This propeller turns anticlockwise, seen from above, on two of a quadcopter's four rotors: 200,000 a year. It must lift 33 g at about 4,350 rpm and 46 g at 5,200 rpm, on no more than 5.3 mN m. It will hit furniture.

Heights count from the collar that the hub stands on. The steel shaft is 1.96 mm across and ends at 10.6 mm. From 6 mm upward it has a flat 0.3 mm deep. A 1.25 mm cross hole at 8.5 mm, square to the flat, takes a 1.2 x 5 mm tapping screw. A cap with a 3.7 mm stem, 1.9 mm long and with a 0.06 mm bead, presses into the hub's top.

Keep the swept circle within 150 mm. A motor tower stands 5.5 mm high out to 16 mm from the axis. The body rises to 4.5 mm under the blade tips. The user must be able to change the propeller.

A large circle lifts with the least power, so I use 135 mm of the 150 allowed. The piece is injection-moulded polypropylene, because a blade that bends is safer for furniture and shaft than one that snaps.

Each of the two blades is about 20 mm wide near the root and 10 mm at the tip. Its pitch falls from 21 to 16.5 degrees, since the tip moves faster, and its thickness at mid-chord from 1.1 to 0.8 mm. The leading edge is the high one, and the trailing edge still passes over the motor tower.

The hub is 12.8 mm tall and 6 mm across at the top. A ramp in its 2 mm bore leads onto the shaft's flat, which lines up the cross holes. The screw taps both hub walls through a 0.96 mm pilot, and its head sits in a counterbore. A 3.6 mm socket with a shallow groove holds the cap.

The model, in build123d:

```python
"""Propeller CCW. The hub stands on the collar at z = 16.5 (HUB_Z); take 16.5 off any z here to get the height above the collar."""

import functools
import math
from build123d import *

DRAFT = 1
CORE_DRAFT = 0.6  # only the default of post(); each call here sets its own, and the bores are straight
CROSS_D = 1.2
BUSH_BORE = 2
CROSS_Z, FLAT_Z, FLAT_DEPTH = 25, 22.5, 0.3  # the propeller screw, and the flat on the shaft's tip
PROP_D, HUB_D, HUB_Z, HUB_TOP = 135, 6, 16.5, 29.3
STEM_D, STEM_L, BEAD = 3.6, 1.9, 0.06
BLADE_PLAN = [(2, 2.2, 0), (14, 3, 20), (PROP_D / 2, 0.6, 1.2), (64, -9.6, 2), (13, -17.5, 2.5), (2, -2.2, 0)]  # x, y, corner radius
BLADE_ROWS = [(1.5, 28.7, 21, 1.1), (24, 28.7, 19.5, 1), (46, 28.5, 18, 0.9), (69, 28.1, 16.5, 0.8)]  # radius, leading edge's height, pitch angle, thickness
BLADE_LEAD, BLADE_CHORD, BLADE_CAMBER = 3.5, 22.5, 0.5


def tan(degrees):
    return math.tan(math.radians(degrees))


def post(d, z0, z1, at=(0, 0), draft=CORE_DRAFT):
    """A round boss or core pin: d across at z0, and wider by its draft toward z1."""
    way = Plane((*at, z0), z_dir=(0, 0, z1 - z0))
    return Solid.make_cone(d / 2, d / 2 + abs(z1 - z0) * tan(draft), abs(z1 - z0), way) if draft else Solid.make_cylinder(d / 2, abs(z1 - z0), way)


def camber_line(row, rise=0.0):
    """Leading, middle and trailing point of a blade section, lifted by a share of its thickness."""
    x, top, pitch, thick = row
    return [Vector(x, BLADE_LEAD - BLADE_CHORD * f, top - BLADE_CHORD * f * tan(pitch) + bow + rise * t)
            for f, bow, t in ((0, 0, 0.8), (0.5, BLADE_CAMBER, thick), (1, 0, 0.8))]


def cross_hole():
    """The propeller screw's counterbore and pilot, along y; it taps both walls of the hub."""
    steps = ((2.5, 2.3, 4), (0.8 * CROSS_D, -4, 2.5))
    return [post(d, y0, y1, draft=0).moved(Pos(0, 0, CROSS_Z) * Rot(-90, 0, 0)) for d, y0, y1 in steps]


def hub_bore():
    """The bore for the shaft; a ramp leads onto its flat."""
    r, flat = BUSH_BORE / 2, BUSH_BORE / 2 - FLAT_DEPTH
    with BuildPart() as bore:
        add(post(BUSH_BORE, HUB_Z, HUB_TOP, draft=0))
        with BuildSketch(Plane.YZ):
            Polygon((r + 0.1, FLAT_Z), (r + 0.1, HUB_TOP), (flat, HUB_TOP), (flat, FLAT_Z + 0.8), align=None)
        extrude(amount=r, both=True, mode=Mode.SUBTRACT)
    return bore.part


def cap_stem(more, length):
    """The cap's stem with its retaining bead, or the socket for it."""
    r, z = (STEM_D + more) / 2, HUB_TOP - STEM_L / 2
    with BuildPart() as stem:
        with BuildSketch(Plane.XZ):
            Polygon((0, HUB_TOP), (r, HUB_TOP), (r, z + 0.15), (r + BEAD, z - 0.05), (r + BEAD, z - 0.3), (r, z - 0.6), (r - 0.1, HUB_TOP - length), (0, HUB_TOP - length), align=None)
        revolve()
    return stem.part


@functools.cache
def make_propeller_ccw():
    sections = []
    for row in BLADE_ROWS:
        upper, lower = camber_line(row, 0.5), camber_line(row, -0.5)
        sections.append(Wire([Edge.make_three_point_arc(*upper), Edge.make_line(upper[2], lower[2]), Edge.make_three_point_arc(*lower[::-1]), Edge.make_line(lower[0], upper[0])]))
    with BuildPart() as blade:
        with BuildSketch(Plane.XY.offset(HUB_Z)) as plan:
            Polygon(*[(x, y) for x, y, _ in BLADE_PLAN[::-1]], align=None)
            for x, y, r in BLADE_PLAN:
                if r:
                    fillet(plan.vertices().sort_by_distance((x, y, 0))[0], r)
        extrude(amount=HUB_TOP - HUB_Z + 1)
        add(Solid.make_loft(sections), mode=Mode.INTERSECT)
    with BuildPart() as propeller:
        add(post(HUB_D, HUB_TOP, HUB_Z, draft=-DRAFT))
        with PolarLocations(0, 2):
            add(blade.part)
        add([hub_bore(), cap_stem(0, STEM_L + 0.2), *cross_hole()], mode=Mode.SUBTRACT)
        chamfer(propeller.faces().sort_by(Axis.Z)[0].inner_wires()[0].edges(), 0.3)
    return propeller.part


result = make_propeller_ccw()
```
